A battery-driven desk pendulum stands on a hollow drum. Design the drum's cover. Heights are from the desk, positions from the drum's axis, in mm.

1. Top face at 30; at most 120 across.
2. A plate 103 across and 2 thick closes it below, underside at 0.5. A notch in its front edge, 1.5 wide, runs in to radius 49.
3. The plate carries two battery housings, 60 x 33, centred 25 to front and back, tops at 18.5. A 2.6 tapping screw comes up through the centre of each and needs 8.5 of thread.
4. A coil, 16 across, stands on the axis up to 27.6. It works through the top face on a magnet.
5. Two supports plug in from above, outer faces 37 to left and right. Their T-shaped pegs are 14 long: bar 30 x 3.5, stalk 8 wide, reaching 11.5 inward. The stalk's inner face has a catch pocket, 4 wide, its lower edge at 18. About 10 N pulls a support out.
6. A finger pushes a support with 10 N, 142 above the top face.
7. 50,000 a year.

The coil needs a thin, non-magnetic roof, and the pegs need springy catches; moulded ABS gives both in one piece. The drum is open below and tapers from 108 to 103 mm, so it leaves the tool in one pull. Its 2 mm roof clears the coil by 0.4.

Twelve ribs end at 2.5 mm and seat the plate's rim all round. The front one runs on into the notch as a key.

Each socket is T-shaped, so a support enters only one way round. Only the stalk fits closely, with 0.05 mm of play a side. Two slits free a tongue 3.4 wide in the socket's inner wall. Its barb stands out 0.65 and has a 45 degree ramp underneath, so a pull by hand releases it. The slits open downward, so the core forms them without slides.

Two bosses 9.5 long hang from the roof onto the housings and take the screws.

The finger's push puts at least 10 × 142 / 14 = 100 N on the socket's walls; that needs a test.

CAD program (CadQuery, mm):

```python
"""Base shell. Drum, open below, with two sockets and two screw bosses. Ribs seat the bottom plate; the front one runs on and keys it."""

from math import radians, tan
import cadquery as cq

HANGING = (0, 0, 0), (1, 0, 0), 180
draft_angle = 0.6
slope = tan(radians(draft_angle))
play = 0.2
base_r, top_r, base_h, base_edge = 54, 51.5, 30, 1
wall, rib, root_r = 2, 1.3, 0.5
plate_z, plate_r = 0.5, 51.5  # the bottom plate is flush with the shell's rim
ledges, ledge_l, ledge_t = 12, 2.3, 1.5  # ribs in the shell, on whose ends the plate's rim seats
screw_d = 2.6
pilot_d = 2
upright_x = 37
upright_t = 3.5
foot_l = 8
foot_w = 8
foot_r = 1
peg_l, peg_w, peg_h, peg_play, socket_lead = upright_t + foot_l, 30, 14, 0.05, 0.6  # play on each side
hook, hook_w, hook_ramp, hook_lead, slit_w = 0.65, 3.4, 0.65, 2, 1.2  # the barb that keeps a peg in its socket
hook_x = upright_x - peg_l - peg_play + peg_h * slope
bay_y = 25
bay_h = 16.5
bay_wall = 1.5
bays = [(0, bay_y), (0, -bay_y)]


def tapered(length, width, height):
    """A block on z = 0 that narrows upward by the draft."""
    return cq.Workplane("XY").rect(length, width).extrude(height, taper=draft_angle)


def around(part, z, radius, count=2, start=0):
    """Copies of a part at height z, spread evenly on a circle and turned with it."""
    return (
        cq.Workplane("XY", origin=(0, 0, z))
        .polarArray(radius, start, 360, count)
        .eachpoint(lambda loc: part.val().moved(loc), True)
    )


def screw_boss(height, screw, pilot):
    """Stands on z = 0, with a pilot hole for a tapping screw."""
    lean = height * slope
    return (
        cq.Workplane("XZ")
        .polyline([
            ((pilot - lean) / 2, 0),
            (screw + lean, 0),
            (screw, height),
            ((pilot + lean) / 2, height),
        ])
        .close()
        .revolve(360, (0, 0, 0), (0, 1, 0))
    )


def socket_form(grow):
    """Hangs from z = 0, grown on each side from the peg. It is T-shaped, so an upright enters only with its foot inward."""
    bar_t, bar_w = upright_t + play, peg_w + 2 * play  # only the stalk fits closely
    form = cq.Workplane("XY")
    for length, width in ((peg_l, foot_w), (bar_t, bar_w)):
        block = tapered(length + 2 * grow, width + 2 * grow, peg_h)
        form = form.union(block.rotate(*HANGING).translate((-length / 2, 0, 0)))
    # the two upright edges in the corners of the T
    corners = cq.selectors.BoxSelector(
        (-bar_t - grow - 1, -foot_w, -peg_h + 1), (-bar_t - grow + 1, foot_w, -1)
    )
    return form.edges(corners).fillet(foot_r)


def socket_slits():
    """Cut a springy tongue free in a socket's inner wall, from its lower edge on z = 0."""
    slit = tapered(3 * rib, slit_w, peg_h - wall)
    slit_y = (hook_w + slit_w) / 2
    return (
        cq.Workplane("XY")
        .box(3 * rib, hook_w + slit_w, wall, centered=(True, True, False))
        .union(slit.translate((0, slit_y, 0)))
        .union(slit.translate((0, -slit_y, 0)))
    )


def socket_hook():
    """The barb at the tongue's tip snaps into the peg's pocket; its ramp of 45 degrees lets go at a pull of about 10 N."""
    return (
        cq.Workplane("XZ", origin=(0, 0, wall))
        .polyline([(-hook, 0), (0, 0), (hook, hook_ramp), (-hook, hook_ramp + 2 * hook_lead)])
        .close()
        .extrude(hook_w / 2, both=True)
    )


roof = base_h - wall
shell = (
    cq.Workplane("XZ")
    .polyline([(0, plate_z), (base_r, plate_z), (top_r, base_h), (0, base_h)])
    .close()
    .revolve(360, (0, 0, 0), (0, 1, 0))
    .faces(">Z").edges().fillet(base_edge)
)

room_top_r = top_r - wall + (base_r - top_r) * wall / base_h
room = (
    cq.Workplane("XZ")
    .polyline([(0, plate_z), (base_r - wall, plate_z), (room_top_r, roof), (0, roof)])
    .close()
    .revolve(360, (0, 0, 0), (0, 1, 0))
    .faces(">Z").edges().fillet(root_r)
)
for count, start, end_z in ((ledges, 0, plate_z + wall), (1, -90, plate_z)):
    ledge = tapered(2 * ledge_l, ledge_t, roof - end_z).rotate(*HANGING)
    room = room.cut(around(ledge, roof, plate_r, count, start))
shell = shell.cut(room)

shell = (
    shell
    .union(around(socket_form(peg_play + rib), base_h, upright_x))
    .cut(around(socket_form(peg_play), base_h, upright_x))
    .cut(around(socket_slits(), base_h - peg_h, hook_x))
    .union(around(socket_hook(), base_h - peg_h, hook_x))
)
mouths = [e for w in shell.faces(">Z").val().innerWires() for e in w.Edges()]
shell = shell.newObject(mouths).chamfer(socket_lead)

boss = screw_boss(roof - plate_z - bay_h - bay_wall, screw_d, pilot_d).rotate(*HANGING)
for x, y in bays:
    shell = shell.union(boss.translate((x, y, roof)))

result = shell
```
